Each finger of a pneumatic sprue gripper is driven by a steel wedge that slides past its tail. A roller in the tail keeps the wedge from rubbing. Datum: the roller pin's axis.

- Pin: 3 mm, fixed in the finger.
- Fork: 5.2 mm wide; its floor is 5 mm from the axis.
- The finger's cheeks reach 3.4 mm from the axis toward the wedge and must not touch it.
- Wedge: hardened, its flank at 20° to its travel of 14.5 mm.
- Load: up to 280 N on the rim, at 0.8 MPa air.
- Up to two strokes a second, with little grease.
- 800 a year, two in each gripper.

The fork leaves a narrow choice: the radius must pass 3.4 mm to keep the cheeks off the wedge and stay under 5 mm to clear the floor. An 8 mm roller stands 0.6 mm proud and has 1 mm below it.

A width of 5 mm leaves 0.2 mm of side play and uses the rest of the fork for contact. With 280 N on 4.6 mm of rim, between the 0.2 mm chamfers, the contact pressure is √(280 × 113,000 / (π × 4.6 × 4)) = 740 MPa. Soft steel would dent; hardened 100Cr6 is made for it.

There is no room for needles, so the roller turns straight on its pin with 0.03 mm of clearance. The pressure there is modest: 280 / (3 × 5) = 19 MPa.

It is turned oversize, hardened, then ground in bore and rim, which removes the distortion of hardening.

The model, in CadQuery:

```python
"""Roller."""

import cadquery as cq

ROLLER_D = 8
ROLLER_W = 5
ROLLER_PIN = 3


def ring(bore, outside, length, lead=0.3):
    return (
        cq.Workplane("XY")
        .circle(outside / 2)
        .circle(bore / 2)
        .extrude(length)
        .faces("<Z or >Z")
        .edges()
        .chamfer(lead)
    )


result = ring(ROLLER_PIN + 0.03, ROLLER_D, ROLLER_W, 0.2)
```
